Where a crawler's chain is closed, a loose ring fills the gap between a bushing's end and the lip seal beside it. Distances are from the track's middle.

- The bushing and the narrow link round it end at 41 mm.
- The ring lies in a counterbore of the wide link, 40 mm across, which opens at 42 mm and has its floor at 44.25 mm. End play should be 0.25 mm.
- Behind the floor sits the seal, in a 36 mm recess that ends at 48.75 mm. Its lip is 29 mm across; it is 6 mm thick when free and rubs on the ring.
- A 28.09 mm pin passes through.
- Before the joint is closed, the free seal pushes the ring outward. The narrow link then slides in from the side and has to press it back.
- Grease inside, grit outside.
- 1,600 a year.

From 41 to 44.25 mm there are 3.25 mm. A ring 3 mm thick leaves the wanted end play. Outside it is 39 mm, which drops into the counterbore, and its 28.4 mm bore clears the pin and still lies inside the seal's lip.

Closing the joint shapes the front edge. The free seal holds the ring's back at 42.75 mm, so its front stands at 39.75, which is 1.25 mm in the narrow link's way. A 45° bevel of 1.5 mm lets the link ride up and push the ring back.

The lip rubs on the back face, with grit close by. The ring is turned and parted from tube in 16MnCr5, then case-hardened 0.35 mm deep, which leaves a tough core of 2.3 mm. The sealing face is ground.

CAD program (OpenSCAD, mm):

```openscad
// Master spacer.

$fn = 96;

BUSHING_BORE = 28.4;
BUSHING_END_D = 39;
BUSHING_NOSE = 3;

r = BUSHING_END_D / 2;
bore = BUSHING_BORE / 2;

// The loose ring between bushing and seal, as (r, z); the narrow link pushes it back by its bevel.
// z = 0 is its front face, 41 from the track's middle when the joint is closed; z runs outward, to the seal.
module spacer_profile() {
    polygon([
        [bore, 0],
        [r - BUSHING_NOSE / 2, 0],
        [r, BUSHING_NOSE / 2],
        [r, BUSHING_NOSE],
        [bore, BUSHING_NOSE]
    ]);
}

rotate_extrude() spacer_profile();
```
